The bracket passes a ball nut's thrust up into a slide's moving deck. Its datum is the screw's axis at the bracket's middle, x along the screw.
- Nut to DIN 69051: 36 mm body reaching 41 mm behind a flange 58 mm high and 44 mm wide over its flats. Six M6 screws sit on a 47 mm circle, at the top, at the bottom and 45 degrees to each side of both. The flange bears on the bracket's −x face, at x −20.
- Deck underside: z 38, with clearance holes for M6 at x ±12, y ±14 and holes for 6 mm dowels at x 0, y ±15.
- The motor's side stands at y −25 and the base's bed at z −34.
- The nut must be able to settle on the screw's line before it is tightened.
- Thrust: 1,350 N in service, 4,100 N if the table jams. The end stops meet the nut itself.
- Annual quantity 300.

Room across is the tight limit: the motor is 25 mm from the axis. I make the bracket 44 mm wide, like the nut's flats, which leaves 3 mm of air. With the nut's bore that leaves only 3.8 mm of wall at each side, so it is C45 and not aluminium.

It is 40 mm long. If the table jams, 4,100 N acts 38 mm below the deck. Tipping over the bracket's end, that pulls under 2.5 kN on each of the two far M6 screws, which they can hold. The two dowels take the thrust itself, in shear.

The bore is 36.4 mm for a 36 mm nut. That 0.4 mm lets the nut find the screw's line, and its screws are tightened last. The nut's face, bore and threads are milled in one set-up, so the flange sits square to the bore. The lower end stops 4 mm above the bed.

The part in CadQuery (millimetres):

```python
"""Nut bracket."""

from math import cos, radians, sin, tan
import cadquery as cq

ROOF_Z = 86
SCREW_Z = 48
NUT_D = 36
NUT_FLATS = 44
NUT_PCD = 47
NUT_HOLES = [(NUT_PCD / 2 * cos(radians(a)), NUT_PCD / 2 * sin(radians(a))) for a in (-45, 0, 45, 135, 180, 225)]  # (z, y)
NUT_PLAY = 0.4  # in its bracket: the nut finds the screw's line, and its screws are tightened last
BRACKET_L, BRACKET_DROP = 40, 30
BRACKET_SCREWS = [(sx * 12, sy * 14) for sx in (-1, 1) for sy in (-1, 1)]
BRACKET_DOWEL_Y = 15
PITCH = {2.5: 0.45, 3: 0.5, 4: 0.7, 5: 0.8, 6: 1, 8: 1.25, 10: 1.5}
DRILL_POINT = 140


def tapped(m, depth):
    pitch = PITCH[m]
    return m, depth, round((m - pitch) * 20) / 20, depth + 2 * pitch, m + 0.6


def reamed(d, depth):
    return d, depth, round(d - 0.2, 1), depth + 0.6, round(d + 0.8, 1)


def drill(hole, face, points):
    """The holes of one kind at points on a face, as solids to cut. Depths count from the face; core is the drill ahead of a tap or reamer, and mouth the diameter of the lead-in."""
    d, depth, core, core_depth, mouth = hole
    corners = [
        (0, 0),
        (mouth / 2, 0),
        (d / 2, (d - mouth) / 2),
        (d / 2, -depth),
        (core / 2, -depth),
        (core / 2, -core_depth),
        (0, -core_depth - core / 2 / tan(radians(DRILL_POINT / 2))),
    ]
    tool = cq.Workplane("XZ").polyline(corners).close().revolve(360, (0, 0, 0), (0, 1, 0)).val()
    return face.pushPoints(points).eachpoint(lambda loc: tool.moved(loc), useLocalCoordinates=True)


DOWEL_D, DOWEL_L, DOWEL_PRESS = 6, 12, 0.015  # ISO 2338; each is pressed into one piece and slides into the other
DOWEL_HOLE = reamed(DOWEL_D - DOWEL_PRESS, DOWEL_L / 2)
BORE_LEAD = 0.5

BRACKET_TOP = ROOF_Z - SCREW_Z

nut_face = cq.Workplane("ZY", origin=(-BRACKET_L / 2, 0, 0))
top_face = cq.Workplane("XY", origin=(0, 0, BRACKET_TOP))

bracket = (
    cq.Workplane("XY")
    .box(BRACKET_L, NUT_FLATS, BRACKET_TOP + BRACKET_DROP)
    .translate((0, 0, (BRACKET_TOP - BRACKET_DROP) / 2))
    .edges("|X")
    .fillet(1)
)

# nut seat
bracket = (
    bracket.cut(cq.Workplane("YZ").circle((NUT_D + NUT_PLAY) / 2).extrude(BRACKET_L, both=True))
    .faces("<X")
    .edges(cq.selectors.RadiusNthSelector(-1))
    .chamfer(BORE_LEAD)
)

# nut screws, carriage screws, dowels
bracket = (
    bracket.cut(drill(tapped(6, 12), nut_face, NUT_HOLES))
    .cut(drill(tapped(6, 12), top_face, BRACKET_SCREWS))
    .cut(drill(DOWEL_HOLE, top_face, [(0, s * BRACKET_DOWEL_Y) for s in (-1, 1)]))
)

result = bracket
```
